One end of a scrub deck carries the drives of its two rollers. We need the part that closes this end, 2,000 a year.

Datum: front roller axis; (back, up) in mm. The deck's hood ends flat here, from −46 to 165 back, with M5 threads at (−25,38.5), (14,51), (146,60). Inside, at (0,0) and (84,0), sit bearing housings with three M4 threads on a 42 mm circle, one on top. Their 28 mm bearings must be kept in, while a 16 mm sleeve turns through. Above each, 80.7 up, is a motor with a 22 mm boss and M3 threads on a 31 mm square, whose screws have 7 mm washers. Its belt pulls with about 42 N and needs 1 mm of adjustment each way.

Outside goes a belt cover, from −35 to 119 back and −29 to 103.5 up, on M4 screws at (42,20) and (42,70), threaded here. The floor is 40 below. From 165 back, a tyre runs 8 mm outside the hood's end. Everything gets wet with detergent.

All neighbours meet on two parallel faces, so a flat plate is enough. It is laser-cut from 6 mm 5052 aluminium and anodised. Six millimetres take M4 threads for the belt cover directly and still leave 2 mm to the tyre.

The roller holes are 24 mm. That passes the 16 mm sleeve and covers the rim of the 28 mm bearings, so the plate shuts them in and no retaining rings are needed.

The motors' boss holes and screw holes are slots with 2 mm between centres. Each motor slides up or down by 1 mm to tension its belt, and no separate tensioner is needed.

The outline follows the belt cover with a 1 mm margin at front, back and top and drops to near the hood's height elsewhere. The lower edge stays 11 mm above the floor, and its front corner is cut away.

CAD program (build123d, mm):

```python
"""Drive plate. x runs to the left, y back and z up from the floor. The front roller's axis is at y = -120, z = 40; the hood ends at x = -192, and the belt cover lies toward -x."""

import math
from build123d import *

SIDES = (1, -1)  # left, right
LEFT = Vector(1, 0, 0)
BACK = Vector(0, 1, 0)
M4_FREE = 4.5
M5_FREE = 5.5
DECK_HALF, DECK_Y, DECK_FRONT_TOP, DECK_TOP, END_PLATE_T, END_PLATE_TOP = 192, (-166, 50), 87, 98, 6, 108
ROLLER_Y = (-120, -36)
ROLLER_D = 80
ROLLER_Z = ROLLER_D / 2
PORTS = ((-145, 78.5), (-106, 91), (26, 100))
BELT_CENTRES = 80.7
MOTOR_Z, HOUSING_PCD, BELT_TAKE_UP = ROLLER_Z + BELT_CENTRES, 42, 2
MOTOR_HOLES = 31
COVER_Y = (-155, -1)
COVER_Z = (11, 143.5)
COVER_SCREWS = ((-78, 60), (-78, 110))


def facing(at, way):
    """A plane at a point, with its normal along way and its x as near to +x as it can be."""
    way = Vector(way).normalized()
    return Plane(at, x_dir=BACK if abs(way.X) > 0.999 else LEFT - way * way.X, z_dir=way)


def peg(at, way, d, length, end_d=None):
    """A cylinder from a point along way, or a cone if end_d is given."""
    if end_d is None:
        return Solid.make_cylinder(d / 2, length, facing(at, way))
    return Solid.make_cone(d / 2, end_d / 2, length, facing(at, way))


def drill(points, way, d, depth):
    add([peg(p, way, d, depth) for p in points], mode=Mode.SUBTRACT)


def circle_of(count, r, first=0, centre=(0, 0)):
    return [(centre[0] + r * math.cos(math.radians(first + 360 * k / count)), centre[1] + r * math.sin(math.radians(first + 360 * k / count))) for k in range(count)]


def corners_of(dx, dy, centre=(0, 0)):
    return [(centre[0] + i * dx, centre[1] + j * dy) for i in SIDES for j in SIDES]


def at_x(x, points):
    return [(x, y, z) for y, z in points]


HOUSING_SCREWS = [p for y in ROLLER_Y for p in circle_of(3, HOUSING_PCD / 2, 90, (y, ROLLER_Z))]
MOTOR_SCREWS = [p for y in ROLLER_Y for p in corners_of(MOTOR_HOLES / 2, MOTOR_HOLES / 2, (y, MOTOR_Z))]
PLATE_X = -DECK_HALF - END_PLATE_T

(y0, y1), (c0, c1) = DECK_Y, COVER_Y
with BuildPart() as part:
    with BuildSketch(Plane.YZ.offset(PLATE_X)) as side:
        Polygon((y0, COVER_Z[0] + 9), (y0 + 22, COVER_Z[0]), (y1, COVER_Z[0]), (y1, END_PLATE_TOP), (c1 + 1, END_PLATE_TOP), (c1 + 1, COVER_Z[1] + 1), (c0 - 1, COVER_Z[1] + 1), (c0 - 1, DECK_TOP), (y0, DECK_FRONT_TOP), align=None)
        fillet(side.vertices(), 5)
        for points, width in (([(y, MOTOR_Z) for y in ROLLER_Y], 22.3), (MOTOR_SCREWS, M4_FREE)):  # each motor slides to tension its belt
            with Locations(*points):
                SlotCenterToCenter(BELT_TAKE_UP, width, rotation=90, mode=Mode.SUBTRACT)
    extrude(amount=END_PLATE_T)
    for points, d in (([(y, ROLLER_Z) for y in ROLLER_Y], 24), (PORTS, M5_FREE), (HOUSING_SCREWS, M4_FREE), (COVER_SCREWS, 4)):
        drill(at_x(PLATE_X, points), LEFT, d, END_PLATE_T)

result = part.part
```
